This curved panel closes an opening in the food chamber of a smoker, a horizontal steel drum of 350 mm outside radius and 4 wall; the opening is 680 wide and runs from 15° to 97°, measured from the drum's top toward the front. Border strips welded on its outside lap the drum; two hinge straps take M10 bolts 183 to each side of the middle, at 20.5° and 47.5°; a thermometer with an M10 stem sits in the middle at 22.5°, and a badge takes 4 mm rivets 25 to each side, at 42° and 50.5°. The air behind it reaches 160 °C, a dropped door lands with about 23 J while its counterweight pulls on the straps, and 240 are needed a year.

The panel continues the drum, so I give it the same 4 mm wall and roll it to the same radius, 346 inside. It then lies flush, and the border strips rest on both surfaces alike.

It is 676 wide and stops 2 short of the opening all round. The gap takes up errors of rolling and welding, and the strips cover it.

All holes are laser cut in the flat sheet before rolling: 11 for the four bolts and the thermometer, and 4.2 for the four rivets. Each is at least as wide as the plate is thick, so it cuts cleanly.

When the door is dropped, the hinge arms' pull enters the panel only at four bolts. I choose S355 for its higher yield there. Stove paint protects the plate.

The part in OpenSCAD (millimetres):

```openscad
// Door plate.

$fn = 96;
DRUM_FN = 720;  // facets of a full turn of the drum

WALL = 4;
M10_HOLE = 11;
RADIUS = 350;
BORE = RADIUS - WALL;
DOOR = [RADIUS, 680, 15, 97];  // r, width, top, sill
GAP = 2;
BOLT_X = 183;
BOLT_ANGLES = [20.5, 47.5];
GAUGE_ANGLE = 22.5;
RIVET_X = 25;
RIVET_ANGLES = [42, 50.5];
RIVET_HOLE = 4.2;
SIDES = [-1, 1];

// The angle of an arc.
function span(length, r) = length / r * 180 / PI;

// A place on a drum, with Z pointing outward.
module on_drum(x, r, angle) {
    rotate([angle, 0, 0])
        translate([x, 0, r])
            children();
}

// Plate rolled about X to the inside radius r.
module curved(width, r, thickness, start, end) {
    rotate([start, 0, 0])
        rotate([0, -90, 180])
            rotate_extrude(angle = end - start, $fn = DRUM_FN)
                translate([r, -width / 2])
                    square([thickness, width]);
}

// Width, top and sill of a hatch's opening, grown all round.
function window(hatch, grow) = [
    hatch[1] + 2 * grow,
    hatch[2] - span(grow, hatch[0]),
    hatch[3] + span(grow, hatch[0])
];

module panel(hatch, grow, r, thickness) {
    opening = window(hatch, grow);
    curved(opening[0], r, thickness, opening[1], opening[2]);
}

function bolt_spots() = [for (side = SIDES, angle = BOLT_ANGLES) [side * BOLT_X, angle]];

function rivet_spots() = [for (side = SIDES, angle = RIVET_ANGLES) [side * RIVET_X, angle]];

module drill(x, angle, diameter) {
    on_drum(x, RADIUS, angle)
        cylinder(h = 4 * WALL, d = diameter, center = true);
}

difference() {
    panel(DOOR, -GAP, BORE, WALL);
    for (spot = concat(bolt_spots(), [[0, GAUGE_ANGLE]]))
        drill(spot[0], spot[1], M10_HOLE);
    for (spot = rivet_spots())
        drill(spot[0], spot[1], RIVET_HOLE);
}
```
